A plate at 130 °C, 165 x 120 mm, hangs inside a plastic case. Between them goes a heat shield that also holds the insulation, 8 mm thick on floor and walls. Positions are from the plate's centre, y to the rear; heights from the shield's floor.
- The plate's underside is at 15.
- Supports with M4 studs clamp the floor from both sides at (±78, ±56).
- A cut-out with 32 mm of width for its terminals passes at (0, -10), sensor leads at (4, 24).
- Heater leads leave in front at x = ±37.5, an earth lead at the rear at x = -37.5, all at height 14. Grommets suit 10 mm holes in 1.2 mm sheet.
- A press-in M4 earth stud (4 mm hole) sits at the rear, x = -5, height 35.3.
- Cable ties at (26, -42), (-48, -42), (-48, 0).
- Room outside: 193 x 142, up to height 65.
- 1,500 a year.

The shield should spread heat, take an earth stud and be light, so it is a tray folded from 5052-H32 aluminium, an alloy that bends without cracking. The grommets settle the thickness at 1.2 mm.

Inside it is 182 x 138 mm: the plate, 8 mm of insulation on each side, and 0.5 to 1 mm to spare. Four walls 64 mm high stand round the plate and the space above it, and stay just under the height limit.

All openings are laser cut in the flat sheet. The lowest wall hole starts 9 mm above the floor, well clear of the bend, so it stays round. The inside bend radius is 1.5 mm, more than the thickness. Small square reliefs at the corners let neighbouring walls fold without tearing.

At each tie point two slots, 2 x 5 mm, leave a 3 mm bar, so leads can be tied down with no extra clips.

CAD program (build123d, mm):

```python
"""Chassis. A tray whose four walls shield the case from the hot plate; the top of its floor lies on z = 0."""

from build123d import *

SIDES = (-1, 1)
WALL = 2.5
FOOT_H = 10
FLOOR = FOOT_H + WALL
BLOCK = (75, 95, 50)
SPACER_H = 15
SPACERS = [(s * 78, t * 56) for s in SIDES for t in SIDES]
CHASSIS, CHASSIS_T, CHASSIS_R, CHASSIS_H, CHASSIS_UNDER = (182, 138), 1.21, 1.5, 64, FLOOR + SPACER_H
CHASSIS_TOP = CHASSIS_UNDER + CHASSIS_T
PLATE_UNDER = CHASSIS_TOP + SPACER_H
HEATER_X = BLOCK[0] / 2
CUTOUT_AT = (0, -10)
SENSOR_AT = (4, 24)
M4_CLEAR = 4.5
GROMMET_HOLE, CUTOUT_HOLE, LEAD_Z, RELIEF = 10, 32, PLATE_UNDER - 1, 1
FRONT_HOLES = [(s * HEATER_X, LEAD_Z, GROMMET_HOLE) for s in SIDES]  # x, height above the table under the case's feet, diameter
EARTH_AT, STUD_HOLE = (-5, 64), 4
REAR_HOLES = [FRONT_HOLES[0], (*EARTH_AT, STUD_HOLE)]
FLOOR_HOLES = [(*CUTOUT_AT, CUTOUT_HOLE), (*SENSOR_AT, GROMMET_HOLE), *[(*at, M4_CLEAR) for at in SPACERS]]
TIE_BARS, TIE_SLOT, TIE_PITCH = [(26, -42), (-48, -42), (-48, 0)], (2, 5), 5


def bend(t, radius, flat):
    """Section of a right-angle bend round the origin, from the tray's floor on +x to a wall on -y that runs on toward -x."""
    with BuildSketch(mode=Mode.PRIVATE) as section:
        Circle(radius + t)
        Circle(radius, mode=Mode.SUBTRACT)
        Rectangle(radius + t, radius + t, align=(Align.MIN, Align.MAX), mode=Mode.INTERSECT)
        with Locations((0, -radius)):
            Rectangle(flat, t, align=Align.MAX)
    return section.sketch


x, y = (size / 2 - CHASSIS_R for size in CHASSIS)
with BuildPart() as chassis:
    with BuildSketch():
        Rectangle(2 * x, 2 * y)
        with GridLocations(2 * x, 2 * y, 2, 2):
            Rectangle(2 * RELIEF, 2 * RELIEF, mode=Mode.SUBTRACT)
        for *at, d in FLOOR_HOLES:
            with Locations(tuple(at)):
                Circle(d / 2, mode=Mode.SUBTRACT)
        with Locations(*TIE_BARS):
            with GridLocations(TIE_PITCH, 0, 2, 1):
                Rectangle(*TIE_SLOT, mode=Mode.SUBTRACT)
    extrude(amount=-CHASSIS_T)
    for turn, reach, half in ((0, x, y), (90, y, x), (180, x, y), (270, y, x)):
        with BuildSketch(Plane(Rot(Z=turn) * Plane((reach, 0, CHASSIS_R), x_dir=(0, 0, -1), z_dir=(0, 1, 0)).location)):
            add(bend(CHASSIS_T, CHASSIS_R, CHASSIS_H - CHASSIS_R))
        extrude(amount=half - RELIEF, both=True)
    for side, holes in zip(SIDES, (FRONT_HOLES, REAR_HOLES)):
        for across, z, d in holes:
            with Locations(Location((across, side * CHASSIS[1] / 2, z - CHASSIS_TOP), (90, 0, 0))):
                Cylinder(d / 2, 4 * CHASSIS_T, mode=Mode.SUBTRACT)

result = chassis.part
```
